The lower jaw of an eyelash curler needs a body that holds a soft pad and slides on two posts.

**Posts:** 2.5 mm diameter, 33 mm apart. Take the plane through them as datum. The jaw's faces are tilted 19° to a square cut across the posts. It slides 8 mm, and its drive tilts it by up to 3.4° on the way.

**Upper jaw:** its edge, seen along the posts, is an arc of 17.5 mm radius, 6.4 mm to the finger side of the datum at the middle. The pad, 3.0 mm wide when free, must lie under it, lightly squeezed, and be changeable by hand.

**Drive:** two 2.2 mm collars are fixed underneath, 9 mm either side of the middle and 4.7 mm to the finger side of the datum.

**Loads:** 63 N up through the collars into the pad; about 60 N down when the tool is forced open against stops on the posts.

Bright finish, bathroom use, 500,000 a year.

A channel holds the pad on both sides, and if its walls wrap round the posts at the ends it needs no separate guides. I draw it from 0.7 mm DC01 strip, a drawing grade, 4.2 mm wide and 2.2 mm high. The inside is 2.8 mm wide, which squeezes the pad by 0.2 mm.

The middle line is a shallow V from post to post, rounded to 21 mm radius. It keeps within 0.4 mm of the upper edge except near the ends, where up to 0.8 mm remains.

The eyes are sized to 2.9 mm after the draw, so their whole height bears. With 0.4 mm of play over so short an eye, the 3.4° tilt is free; an eye longer than 6.7 mm would bind.

The floor's corners are rounded for the draw, and the collars are centred on the flat left between them. Once they are welded on, the carrier is chrome plated.

Forcing the tool open is the weak case: I estimate 189 MPa against a typical yield of 200, so samples must be tried that way.

The part in FreeCAD (millimetres):

```python
"""Carrier. A bowed channel whose ends wrap the posts as eyes.

The origin is the tool's pivot, below the jaw: z runs up, square to the jaw's faces, and -y toward the finger side.
The plane through the posts, the brief's datum, passes through y = FORK_Y at z = FORK_Z and leans POST_LEAN degrees
toward -y as it rises.
"""

import math

import FreeCAD as App
import Part
from FreeCAD import Vector

WIRE = 2.5
FORK_Y = -2.7
FORK_Z = 20.3
POST_X, POST_LEN, POST_LEAN = 16.5, 22, 19
CARRIER_W, CARRIER_H, CARRIER_Z = 4.2, 2.2, 27.2
JAW_DEPTH, JAW_R = 10, 21  # the channel's middle line: a V from post to post, rounded to follow the lash edge
CARRIER_T, FLOOR_R = 0.7, 0.5
EYE_HOLE = WIRE + 0.4  # sized into the wall that wraps each post, so that its whole height bears
HEAD = App.Placement(Vector(0, FORK_Y, FORK_Z), App.Rotation(Vector(1, 0, 0), POST_LEAN))

# where the V's straight legs meet its rounded middle
JAW_SLOPE = math.atan2(JAW_DEPTH, POST_X)
BEND_X = JAW_R * math.tan(JAW_SLOPE) * math.cos(JAW_SLOPE)
BEND_Y = -JAW_DEPTH + JAW_R * math.tan(JAW_SLOPE) * math.sin(JAW_SLOPE)
BEND_LOW = -JAW_DEPTH + JAW_R / math.cos(JAW_SLOPE) - JAW_R


def along_posts(outline, bottom, top):
    """An outline in the head's axes, carried along the posts between two heights."""
    level = Part.makeBox(100, 100, top - bottom, Vector(-50, -50, bottom))
    column = Part.Face(outline).extrude(Vector(0, 0, 2 * POST_LEN))
    return column.transformed(HEAD.toMatrix()).common(level)


def tray(inset, height):
    """The carrier's outside, or with inset its inside, as a solid."""
    left, right = Vector(-BEND_X, BEND_Y, 0), Vector(BEND_X, BEND_Y, 0)
    middle = Part.Wire(
        [
            Part.LineSegment(Vector(-POST_X, 0, 0), left).toShape(),
            Part.Arc(left, Vector(0, BEND_LOW, 0), right).toShape(),
            Part.LineSegment(right, Vector(POST_X, 0, 0)).toShape(),
        ]
    )
    outline = middle.makeOffset2D(CARRIER_W / 2 - inset).Wires[0]
    body = along_posts(outline, CARRIER_Z + inset, CARRIER_Z + height)
    floor = min(body.Faces, key=lambda face: face.CenterOfMass.z)
    return body.makeFillet(FLOOR_R + CARRIER_T - inset, floor.Edges)


eyes = [
    Part.makeCylinder(EYE_HOLE / 2, 2 * POST_LEN, Vector(x, 0, 0)).transformed(HEAD.toMatrix())
    for x in (POST_X, -POST_X)
]

carrier = tray(0, CARRIER_H).cut(tray(CARRIER_T, CARRIER_H)).cut(eyes).removeSplitter()

result = carrier
Part.show(result)
```
